This lid closes a steel drum whose top is cut at 12°, and a leaning pipe that carries a robotic arm stands on it. In the lid's plane, with the drum's axis as origin and x uphill, the drum's outer edge is an ellipse of 767 mm half-length in x and 750 in y. The pipe is 965 mm outside with a 25 mm wall. It leans 30° from the lid's normal toward -x, and its axis meets the top face at x = -187. It brings 400 kN m of bending. A row of hoses 200 mm wide rises through the lid into the pipe. Both neighbours are welded on. The yearly need is one.

On the low side the pipe's wall lands at x = -715 to -744, just inside the drum's wall, so the load goes almost straight down. On the high side the pipe ends at x = 370 and the drum at 767. The lid has to bridge that 400 mm in bending, which is why it is 80 mm thick. I estimate about 100 MPa at the pipe, still to be tested, against roughly 325 for S355 this thick.

It is one flat plate, flame cut, without stiffeners to fit and weld. The outline stands 6 mm outside the drum all round, to give the fillet weld a ledge.

The 800 mm hole is centred on the pipe's foot. It passes the hoses easily and takes out 316 kg, yet across the slope it still leaves 57 mm of plate inside the pipe's bore.

CAD program (build123d, mm):

```python
"""Adapter lid."""

from math import cos, radians
from types import SimpleNamespace as Sizes
from build123d import *

ADAPTER = Sizes(d=1500, t=20, high=450, slope=12, lid=80, brim=6, hole=800, pipe_x=-187)


def rounds_at(points, d, z0, z1, mode=Mode.ADD, at=Location()):
    with Locations(*[at * Pos(x, y, (z0 + z1) / 2) for x, y in points]):
        Cylinder(d / 2, abs(z1 - z0), mode=mode)


def holes(points, d, z0, z1, at=Location()):
    rounds_at(points, d, z0, z1, Mode.SUBTRACT, at)


with BuildPart() as lid:
    with BuildSketch():
        Ellipse(ADAPTER.d / 2 / cos(radians(ADAPTER.slope)) + ADAPTER.brim, ADAPTER.d / 2 + ADAPTER.brim)
    extrude(amount=ADAPTER.lid)
    holes([(ADAPTER.pipe_x, 0)], ADAPTER.hole, 0, ADAPTER.lid)

result = lid.part
```
